This is the top of the long arm in a simulator's floor frame. It carries two motion legs and one end of the drive cabinet. Datum: machine centre, x along the arm.

- Butts against another plate at x = −410; the arm's end plate has its outer face at x = 1,220.
- Two tubes below, 80 mm wide, at y = ±130; a tie tube of the same width and height joins them under the seats, centred at x = 1,120.
- Leg seats welded on top: 120 × 100 mm, centred at (1,118, ±99), long sides turned 42° from x, mirrored. Each brings 24 kN at 35° from upright.
- Cabinet above: reaches x = 420 and y = ±310; skirts below have outer faces at x = 415 and y = ±305.
- Cabinet screws: M8 at (300, −115) and (300, 25).
- Cable way into the cabinet: 70 × 130 mm at (370, −20).
- Cable glands with 10 mm of thread: M25 × 1.5 at (790, ±70); M16 × 1.5 at (790, ±40) and (790, ±14).
- 10 a year.

One flat S355 plate, cut by laser, can carry the seats, close the arm and hold the glands. I make it 12 mm thick, so that the glands' 10 mm threads engage fully without nuts underneath.

The turned seats reach y = 99 + 60 sin 42° + 50 cos 42° = 176 mm. The arm is therefore 360 mm wide. It widens to 630 mm as far as x = 425, which carries the cabinet's edges and covers the skirts.

The end at x = −410 stays square for the butt weld. The other outline corners have 15 mm radii, and the cable window has 20 mm. Gland and M8 holes are tapped from a jig after cutting, since their places must match the cabinet and the cables.

The part in CadQuery (millimetres):

```python
"""Spine plate."""

import cadquery as cq

BASE_PLATE = 12
ARM_W = 360
CROSS_X = -590
SPINE_END = 1230
SPINE_START = CROSS_X + ARM_W / 2
PLINTH_HALF = 315
PLINTH_END = 425
GLAND_D = 25
SIGNAL_GLAND_D = 16
GLAND_R = 790
GLAND_LANES = (70, 40, 14)  # a leg's three cables enter so far from their arm's middle
WINDOWS = [(-555, -20, 100, 130), (370, -20, 70, 130)]  # cable ways into the cabinet: x, y, length, width
TRAY_BOLTS = [(-470, -255), (-470, 255), (300, -115), (300, 25)]
GLAND_SIZES = {GLAND_D: GLAND_LANES[:1], SIGNAL_GLAND_D: GLAND_LANES[1:]}
SPINE_GLANDS = {d: [(GLAND_R, side * lane) for side in (-1, 1) for lane in lanes] for d, lanes in GLAND_SIZES.items()}


def window(x, y, length, w):
    return (
        cq.Workplane("XY", origin=(x, y, 0))
        .box(length, w, BASE_PLATE, centered=(True, True, False))
        .edges("|Z")
        .fillet(20)
    )


spine = cq.Workplane("XY", origin=(SPINE_START, 0, 0)).box(
    SPINE_END - SPINE_START, ARM_W, BASE_PLATE, centered=(False, True, False)
)
plinth = cq.Workplane("XY", origin=(SPINE_START, 0, 0)).box(
    PLINTH_END - SPINE_START, 2 * PLINTH_HALF, BASE_PLATE, centered=(False, True, False)
)
plate = spine.union(plinth).edges("|Z and (not <X)").fillet(15)
plate = plate.cut(window(*WINDOWS[1]))

for d, places in SPINE_GLANDS.items():
    plate = plate.faces(">Z").workplane(origin=(0, 0, 0)).pushPoints(places).hole(d)
plate = plate.faces(">Z").workplane(origin=(0, 0, 0)).pushPoints(TRAY_BOLTS[2:]).hole(8)

result = plate
```
